A pump shaft turning at 36,000 rpm stands on one ball bearing, and this part holds that bearing up from below. The bearing's outer ring is 37 mm outside and 31.4 mm inside. It sits in a 37.2 mm bore in the pump's base, with its lower face 20 mm above the base's underside, and must stay free to float sideways. The load is about 100 N downward: 60 N of spring preload and some 4 kg of rotating parts. A 30 mm collar on the shaft spins inside, and the bearing's oil must drain past it. Under the base, an oil tube and drain mouths leave a circle of 55.8 mm free. Yearly need: 400.

The load is small, but the height matters, since this face sets where the bearing stands. So I make it a turned 304 sleeve with a flange, both faces cut to one length: the sleeve reaches exactly 20 mm up from the flange.

The sleeve is 37.15 mm outside, an easy fit in the 37.2 bore. Its 33 mm bore bears only on the outer ring and leaves 1.5 mm all round the spinning collar, which is the oil's way down. The flange is 55 mm across, just inside the free circle, and 4 mm thick. Four M3 screws on a 47 mm circle hold it, each carrying about 25 N.

The model, in CadQuery:

```python
"""Retainer."""

import cadquery as cq

M3_CLEAR = 3.4
FIT = 0.05
BEARING_SEAT = 37.2
LOWER_BEARING = 20
RETAINER_D, RETAINER_BORE, RETAINER_T, RETAINER_PCD = 55, 33, 4, 47

sleeve = BEARING_SEAT - FIT

flange = cq.Workplane("XY").circle(RETAINER_D / 2).extrude(-RETAINER_T).edges("<Z").chamfer(0.3)
spigot = cq.Workplane("XY").circle(sleeve / 2).extrude(LOWER_BEARING).edges(">Z").chamfer(0.3)

retainer = (
    flange.union(spigot)
    .faces(">Z").workplane(origin=(0, 0, 0))
    .hole(RETAINER_BORE)
    .faces(">Z").workplane(origin=(0, 0, 0))
    .polarArray(RETAINER_PCD / 2, 45, 360, 4)
    .hole(M3_CLEAR)
)

result = retainer
```
